On a robot's elbow a cast hub turns on a fixed stub, and its outer end has to be closed against fertilizer dust while the bearing's grease stays in. Taking the hub's machined face, 140.6 mm across, as datum, there is a 90 mm bearing bore, free for 8.75 mm at its rim; six M6 threads on a 114 mm circle; and four 6.6 mm holes left from machining on a 132 mm circle, which must be covered too. The stub doesn't turn with the hub: its bearing's inner ring, 70.5 mm across, ends 4 mm below the face, and a 62 mm washer with an M10 screw head stands 12 mm above it. One cap goes on each of 300 robots a year.

Everything here is round, so the cap is turned from C45, drilled and painted.

A spigot 4 mm long and 89.76 mm across centres it in the bearing bore and stays clear of the bearing's outer ring. The flange is 140 mm across and, inside its 0.6 mm chamfer, flat out to 138.8 mm, just enough to cover the machining holes, whose rims reach 138.6 mm. That leaves 0.1 mm a side, no more than the spigot's play, so the flange goes on liquid gasket, which also keeps the dust out and the grease in.

The fixed washer and screw set the depth. A recess 72 mm across and 17.5 mm deep is wider than the bearing's inner ring, which ends level with the spigot. It passes the washer with 5 mm a side and leaves 1.5 mm over the screw head. With a 17 mm flange, 3.5 mm of floor remains, which is enough for a cover that carries no load. Six 6.6 mm holes take the M6 screws.

CAD program (CadQuery, mm):

```python
"""Rocker cap. z = 0 is the spigot's end, and z runs outward; the hub's machined face lies at z = 4."""

import cadquery as cq

SEAT_GRIP = 0.04
CAP_PLAY = 0.2
CLEAR = {6: 6.6}
B30210_OUTER = 90

ROCKER_CAP_CIRCLE = 114
EDGE = 0.6  # chamfer on every outer corner


def cap(d, thick, spigot, recess, screws):
    """A cover with a spigot 4 long at z = 0 and six screws."""
    flange = (
        cq.Workplane("XY", origin=(0, 0, 4))
        .circle(d / 2)
        .extrude(thick)
        .edges("%CIRCLE")
        .chamfer(EDGE)
    )
    hollow = cq.Workplane("XY").circle(recess[0] / 2).extrude(recess[1])
    return (
        cq.Workplane("XY")
        .circle((spigot - CAP_PLAY) / 2)
        .extrude(4)
        .union(flange)
        .cut(hollow)
        .faces("<Z")
        .edges()
        .chamfer(EDGE)
        .copyWorkplane(cq.Workplane("XY", origin=(0, 0, 4 + thick)))
        .polarArray(screws / 2, 30, 360, 6)
        .hole(CLEAR[6])
    )


ROCKER_CAP_THICK = 17
ROCKER_CAP = cap(140, ROCKER_CAP_THICK, B30210_OUTER - SEAT_GRIP, (72, 17.5), ROCKER_CAP_CIRCLE)

result = ROCKER_CAP
```
